- Spacer under the power connector of a servo motor; it lifts the connector 12 mm so fingers can reach the cable plug below.
- Datum: centre of its foot.
- Below: a machined seat 29 mm square with 2 mm corners, with no seal groove.
- Above, at 12 mm: the connector's 28 mm square base, with its own O-ring and a 16 mm bore.
- Four M3 screws on a 32 mm circle at 45° run through from the connector into the seat.
- A 14 mm insulating bush with four leads passes up the middle; its collar, 16 mm across and 1 mm high, lies on the seat.
- IP65. Turning the connector by hand applies about 2 N m.
- 20,000 a year.

The screws clamp this piece between two flat faces, so it needs only height, holes and one seal. Die casting in A380 forms all of them, and only the screw holes are opened afterwards to 3.4.

- The foot is 28.4 square, inside the 29 seat, and the sides lean in by 1.5° to leave the die.
- The middle hole tapers from 16.6 at the foot, which clears the bush's 16 collar, to 15.3 at the top, which still clears the 14 bush.
- The connector seals the top joint itself. The seat is plain, so the groove for the lower O-ring is cast into the foot: 19 to 23.2 across and 1.15 deep for a 1.5 cord. It fits between the middle hole and the screws, which keeps the screw holes outside the seal.

CAD program (CadQuery, mm):

```python
"""Riser."""

import math
import cadquery as cq

DRAFT = 1.5
PIN_DRAFT = 3
CLEAR = {2: 2.4, 2.5: 2.9, 3: 3.4, 4: 4.5, 5: 5.5}
GLAND_DEPTH = 1.15
RISER_W = 28
RISER_TOP = 76
RISER_SEAT = 64
RISER_BORE = 16
RISER_GLAND = (19, 23.2)
POWER_SCREW = 3
POWER_CIRCLE = 32
RISER_H = RISER_TOP - RISER_SEAT


def tan(degrees):
    return math.tan(math.radians(degrees))


def revolved(corners):
    """A half section (radius, z), revolved about Z."""
    return cq.Workplane("XZ").polyline(corners).close().revolve(360, (0, 0, 0), (0, 1, 0))


RISER_SEAT_R = 2


def riser_casting():
    """Parted at its foot, where the O-ring lies."""
    a, b = (d / 2 for d in RISER_GLAND)
    foot = cq.Sketch().rect(RISER_W + 0.4, RISER_W + 0.4).vertices().fillet(RISER_SEAT_R)
    bore_r = RISER_BORE / 2 + 0.3
    bore = revolved([(0, 0), (bore_r, 0), (bore_r - RISER_H * tan(PIN_DRAFT), RISER_H), (0, RISER_H)])
    gland = revolved([(a - 0.1, 0), (a + 0.05, GLAND_DEPTH), (b - 0.05, GLAND_DEPTH), (b + 0.1, 0)])
    return (
        cq.Workplane("XY")
        .placeSketch(foot)
        .extrude(RISER_H, taper=DRAFT)
        .cut(bore)
        .cut(gland)
    )


screw_holes = (
    cq.Workplane("XY")
    .polarArray(POWER_CIRCLE / 2, 45, 360, 4)
    .circle(CLEAR[POWER_SCREW] / 2)
    .extrude(RISER_H)
)

result = riser_casting().cut(screw_holes)
```
